This piece closes the back of an LC plug and passes a 50 N cord pull into the housing. All distances are from the housing's nose. The housing's pocket is 3.32 mm square at 6.35 and opens slightly to its end at 12.1; its side walls spread, and have windows 1.75 mm high from 8.6 to 9.6. A ferrule carrier must be stopped at 6.5. Its spring, 2.35 mm across, needs a floor at 11.0, and a 1.5 mm tube slides through. A grooved brass crimp post has a 2.6 mm shank from 15.3 to 20.3 and a 3.0 mm shoulder there. A clip with 3.96 mm square bays grips from 14.3 to 20.3 and draws the plug out; its bays have recesses at the back, 0.95 mm long and 0.4 mm deep. V-0 plastic if plastic; 400,000 a year.

Stiffness and snap-in barbs at this number point to moulding: PBT-GF30 V0, shot round the brass post so that plastic fills its grooves.

A 3.2 mm square spigot enters the pocket and stops the carrier at 6.5 mm. Two barbs, 0.6 mm high and 1.65 mm wide, ramp up and catch the windows' back edges at 9.6. Behind the barbs the section round the spring is 5.1 mm², so 50 N gives about 10 MPa.

The spring bore is 2.55 mm with draft; a 1.7 mm hole goes on for the tube. The wall at the bore's mouth is only 0.3 mm, so filling needs checking.

A 4.47 mm shoulder closes the housing with 0.15 mm of play for snapping in. The neck behind it is 3.8 mm square, which leaves 0.6 mm of plastic round the shank. Lugs 0.4 mm high at its back end take the clip's pull.

CAD program (FreeCAD, mm):

```python
"""LC rear body. Its origin is the housing's nose."""

from math import radians, tan
import FreeCAD as App
import Part
from FreeCAD import Vector

DRAFT = 0.6
GROOVE_W = 0.5
GROOVE_DEPTH = 0.15
GROOVES = (1.5, 2.5, 3.5)
LC_SIDE = 4.47
LC_CORNER = 0.4
LC_L = 12.1
CLIP_L = 6.0
WINDOW_AT = 8.6
WINDOW_L = 1.0
FLANGE_L, REBATE = 2.2, (0.3, 0.6, 1.4)
BARREL_AT = 3.15
BARREL_FLANGE = 2.25
SPIGOT_AT = 6.5
SNAP_PLAY = 0.15
SPIGOT_SIDE, SPRING_BORE, GUIDE_BORE, BARB, BARB_W = 3.2, 2.55, 1.7, 0.6, 1.65
NECK_SIDE = 3.8
LUG_H = 0.4
LUG_L = 0.8
LC_POST_D = 3.0
LC_POST_L = 4.5
SHANK_D = 2.6
SHANK_L = 5.0
LC_SPRING = dict(wire=0.35, outer=2.35, active_coils=8, free_length=7.8, fitted_length=5.6)
LC_SPRING_AT, CLIP_AT = BARREL_AT + BARREL_FLANGE, LC_L + FLANGE_L
LC_POST_AT = CLIP_AT + CLIP_L


def taper(length):
    """What the draft takes off a diameter or a width over a length."""
    return 2 * length * tan(radians(DRAFT))


def spin(outline):
    """Revolves an outline, closed on the axis, about Z."""
    points = [(0, outline[0][1]), *outline, (0, outline[-1][1]), (0, outline[0][1])]
    wire = Part.makePolygon([Vector(d / 2, 0, z) for d, z in points])
    return Part.Face(wire).revolve(Vector(0, 0, 0), Vector(0, 0, 1), 360)


def grooves(d, start, places):
    """The part of an outline that holds a row of grooves."""
    root = d - 2 * GROOVE_DEPTH
    return [p for z in places for p in [(d, start + z), (root, start + z), (root, start + z + GROOVE_W), (d, start + z + GROOVE_W)]]


def rounded_bar(side, start, end):
    """A square bar with rounded corners, along Z."""
    bar = Part.makeBox(side, side, end - start, Vector(-side / 2, -side / 2, start))
    corners = [e for e in bar.Edges if abs(e.tangentAt(e.FirstParameter).z) > 0.9]
    return bar.makeFillet(LC_CORNER, corners)


LC_POST = [(SHANK_D - 0.2, -SHANK_L), (SHANK_D, 0.1 - SHANK_L), *grooves(SHANK_D, -SHANK_L, GROOVES), (SHANK_D, 0), (LC_POST_D, 0),
           *grooves(LC_POST_D, 0, GROOVES[:2]), (LC_POST_D, LC_POST_L)]
SPRING_FLOOR, SHANK_AT = LC_SPRING_AT + LC_SPRING["fitted_length"], LC_POST_AT - SHANK_L
LC_REAR_CORE = [(SPRING_BORE + taper(SPRING_FLOOR - SPIGOT_AT) / 2, SPIGOT_AT), (SPRING_BORE - taper(SPRING_FLOOR - SPIGOT_AT) / 2, SPRING_FLOOR),
                (GUIDE_BORE + taper(SHANK_AT - SPRING_FLOOR), SPRING_FLOOR), (GUIDE_BORE, SHANK_AT)]

rear = (
    rounded_bar(SPIGOT_SIDE, SPIGOT_AT, CLIP_AT)
    .fuse(rounded_bar(LC_SIDE, LC_L + SNAP_PLAY, CLIP_AT))
    .fuse(rounded_bar(NECK_SIDE, CLIP_AT, LC_POST_AT))
)

# lugs that take a pull on the clip
lugs = Part.makeBox(NECK_SIDE, NECK_SIDE + 2 * LUG_H, LUG_L, Vector(-NECK_SIDE / 2, -NECK_SIDE / 2 - LUG_H, LC_POST_AT - LUG_L))

catch, reach = WINDOW_AT + WINDOW_L, SPIGOT_SIDE / 2 + BARB
barb_outline = [(SPIGOT_SIDE / 2, WINDOW_AT), (reach, catch - 0.1), (reach, catch), (-reach, catch), (-reach, catch - 0.1),
                (-SPIGOT_SIDE / 2, WINDOW_AT), (SPIGOT_SIDE / 2, WINDOW_AT)]
barbs = Part.Face(Part.makePolygon([Vector(x, -BARB_W / 2, z) for x, z in barb_outline])).extrude(Vector(0, BARB_W, 0))

rebates = [
    Part.makeBox(*REBATE, Vector(x, -LC_SIDE / 2, CLIP_AT - REBATE[2]))
    for x in (-LC_SIDE / 2, LC_SIDE / 2 - REBATE[0])
]

result = (
    rear.fuse(lugs)
    .fuse(barbs)
    .removeSplitter()
    .cut(rebates[0])
    .cut(rebates[1])
    .cut(spin(LC_REAR_CORE))
    .cut(spin([(d, LC_POST_AT + z) for d, z in LC_POST]))
    .removeSplitter()
)
Part.show(result)
```
